Please design the plate that stands each fixed frame post of the tray line on the hall floor and ties it down.

Take the post's axis and the floor as datum. The post is a 60 mm square profile with an M12 thread, 32 mm deep, up its middle. Between post and plate sits a block, 69.85 mm square and 22.3 mm high, with a 13.5 mm hole on the axis. The underside must lie flat on the floor. The site ties it down with M12 anchors under 24 mm washers, which have to clear the block.

The worst post is one of the lift tower's. Allow 2 kN straight down: the hoist's 1.2 kN on one post plus its share of frame. The floor is hosed daily. We need 1,092 a year.

The plate spreads 2 kN, gives four anchors room beside the block, and hides a screw head underneath.

I cut it by laser from 12.7 mm 6061 and countersink it afterwards. Aluminium doesn't rust where anchor nuts scratch the paint.

The anchor holes are 13.5 mm on a 90 mm square. That puts their centres 14.2 mm from the block's corners, so a 24 mm washer clears them by 2 mm. A 130 mm square with 22 mm corners leaves about 12 mm of metal outside each hole.

The middle hole is countersunk from below to 26.9 mm, so that an M12 head ends flush with the floor face. About 6 mm of straight hole remains above the cone. An M12 x 60 screw passes 35 mm of plate and block and has 25 mm left in the post's thread.

CAD program (build123d, mm):

```python
"""Foot plate."""

from build123d import *

PLATE_13 = 12.7
CLEAR = {3: 3.4, 4: 4.5, 5: 5.5, 6: 6.6, 8: 9, 10: 11, 12: 13.5}
SUNK_HEAD = 2.24  # ISO 10642: head over thread diameter
FOOT = 130
FOOT_CORNER = 22
FOOT_HOLES = 90
X = Vector(1, 0, 0)
Z = Vector(0, 0, 1)


def grid(dx, dy, x=0, y=0):
    """The corners of a rectangle about (x, y); two points if one side is 0."""
    return sorted({(x + i * dx / 2, y + j * dy / 2) for i in (-1, 1) for j in (-1, 1)})


def holes(diameter, points=((0, 0),), plane=Plane.XY):
    with Locations(*[plane.location * Pos(x, y) for x, y in points]):
        Hole(diameter / 2)


def underside(z=0):
    return Plane((0, 0, z), x_dir=X, z_dir=-Z)


def rounded(width, height, corner, points=((0, 0),), plane=Plane.XY):
    with BuildSketch(plane) as sketch:
        with Locations(*points):
            RectangleRounded(width, height, corner)
    return sketch.sketch


with BuildPart() as plate:
    extrude(rounded(FOOT, FOOT, FOOT_CORNER), amount=PLATE_13)
    holes(CLEAR[12], grid(FOOT_HOLES, FOOT_HOLES))  # for floor anchors
    with Locations(underside()):
        CounterSinkHole(CLEAR[12] / 2, SUNK_HEAD * 6, counter_sink_angle=90)

result = plate.part
```
